Design the front lid of the connector box on a welding robot's base. A fitter opens it to reach the wiring above the plug sockets; shut, it must keep grinding dust out.

Take the robot's centre line as datum. The box is 226 mm wide, and its two side walls end at one level. Between them, 2 mm lower, lies a frame with a foam gasket 3 mm thick. The lid covers the box from 266 mm to 363 mm out. At 266 is its seam with a fixed top plate, whose edge stands 0.25 mm behind that line, and at 363 it meets the inner face of the front plate. The frame has M3 threads 101 mm to each side of the middle, at 276 and 349 mm. Its opening is 184 mm wide.

Nothing supports the lid along its two long edges except the foam. Quantity: 300 a year.

The walls set the gasket's squeeze. The lid stops on their edges, 2 mm above the frame, so beside them the 3 mm of foam is pressed by a third, however hard the screws are turned.

Between the walls only the lid's own stiffness holds the foam down, over a span of more than 200 mm. That calls for 3.04 mm sheet and not thin cover stock. It is a flat DC01 blank, cut by laser and tumbled, with no bends.

It measures 226 × 96.5 mm, which leaves 0.5 mm at the fixed plate and 0.25 mm at the front plate. Four 3.4 mm holes take the M3 screws. They lie 12 mm from the sides, outside the frame's opening, so foam surrounds every screw.

The model, in build123d:

```python
"""Box lid."""

import math
from typing import NamedTuple
from build123d import *

BOX_HALF = 113
BOX_FRONT = -363
BOX_SEAM = -266
SHEET = 3.04
PITCH = {3: 0.5, 4: 0.7, 5: 0.8, 6: 1, 8: 1.25, 10: 1.5, 12: 1.75, 16: 2}
TAP_DRILL = {3: 2.5, 4: 3.3, 5: 4.2, 6: 5, 8: 6.8, 10: 8.5, 12: 10.2, 16: 14}
CLEAR = {3: 3.4, 4: 4.5, 5: 5.5, 6: 6.6, 8: 9, 10: 11, 12: 13}
CUT = Mode.SUBTRACT


def sin(degrees):
    return math.sin(math.radians(degrees))


def cos(degrees):
    return math.cos(math.radians(degrees))


ORIGIN = Location()


class Holes(NamedTuple):
    """Like holes, each drilled along -z of its place. kind: clear, blind, ream, dowel (blind, reamed), tap (blind) or nut (tapped through)."""
    places: list
    d: float
    depth: float
    kind: str = "clear"
    sink: tuple = (0, 0)  # counterbore: across, deep


def spots(place, points):
    return [place * Pos(u, v) for u, v in points]


def top(z):
    return Pos(0, 0, z)


def lathed(points, place=ORIGIN):
    """The solid that a half section of (r, z) sweeps about z."""
    return Solid.revolve(Face(Wire.make_polygon([(r, 0, z) for r, z in points])), 360, Axis.Z).moved(place)


def drill(*patterns):
    """Cuts holes; blind ones end in the drill's point."""
    for h in patterns:
        r, wide = h.d / 2, h.sink[0] / 2
        points = [(0, 1), *([(wide, 1), (wide, -h.sink[1]), (r, -h.sink[1])] if wide else [(r, 1)]), (r, -h.depth)]
        if h.kind in ("tap", "dowel"):
            core, deep = (TAP_DRILL[h.d] / 2, h.depth + 2 * PITCH[h.d]) if h.kind == "tap" else (r - (0.05 if h.d <= 13 else 0.25), h.depth + 1)
            points += [(core, -h.depth), (core, -deep), (0, -deep - core * sin(20) / cos(20))]
        elif h.kind == "blind":
            points += [(0, -h.depth - r * sin(20) / cos(20))]
        else:
            points[-1:] = [(r, -h.depth - 0.5), (0, -h.depth - 0.5)]
        add([lathed(points, at) for at in h.places], mode=CUT)


def outline(*corners):
    """A face whose edge runs anticlockwise round circles (u, v, r) like a belt; no r is a corner, a negative one a hollow."""
    c = [(*p, 0)[:3] for p in corners]
    normals = [math.atan2(b[1] - a[1], b[0] - a[0]) - math.acos((a[2] - b[2]) / math.dist(a[:2], b[:2])) for a, b in zip(c, c[1:] + c[:1])]
    on = lambda p, t: Vector(p[0] + p[2] * math.cos(t), p[1] + p[2] * math.sin(t))
    edges = []
    for k, p in enumerate(c):
        t0, t1 = normals[k - 1], normals[k]
        if p[2]:
            sweep = (t1 - t0) % math.tau if p[2] > 0 else -((t0 - t1) % math.tau)
            edges.append(Edge.make_three_point_arc(on(p, t0), on(p, t0 + sweep / 2), on(p, t1)))
        edges.append(Edge.make_line(on(p, t1), on(c[(k + 1) % len(c)], t1)))
    return Face(Wire(edges))


def oblong(width, height, r=0, at=(0, 0)):
    """A rectangle with round corners, or with round ends if r is half its height."""
    u, v = width / 2 - r, height / 2 - r
    return outline(*[(at[0] + a, at[1] + b, r) for a, b in ([(-u, -v), (u, -v), (u, v), (-u, v)] if v else [(-u, 0), (u, 0)])])


def flat_piece(face, t, holes=(), windows=()):
    with BuildPart() as piece:
        with BuildSketch():
            add(face)
            for window in windows:
                add(window, mode=CUT)
        extrude(amount=t)
        drill(*holes)
    return piece.part


BOX_SCREWS = (2 * BOX_HALF - 24, 98)
LID_SCREWS, STRIP_SCREWS = ([(s * BOX_SCREWS[0] / 2, y) for s in (-1, 1) for y in ys] for ys in ((BOX_SEAM - 10, BOX_FRONT + 14), (BOX_SEAM + 30,)))


def lid(y0, y1, screws, *more):
    return flat_piece(oblong(2 * BOX_HALF, y1 - y0 - 0.5, 1, (0, (y0 + y1) / 2)), SHEET, [Holes(spots(top(SHEET), screws), CLEAR[3], SHEET), *more])


result = lid(BOX_FRONT, BOX_SEAM, LID_SCREWS)
```
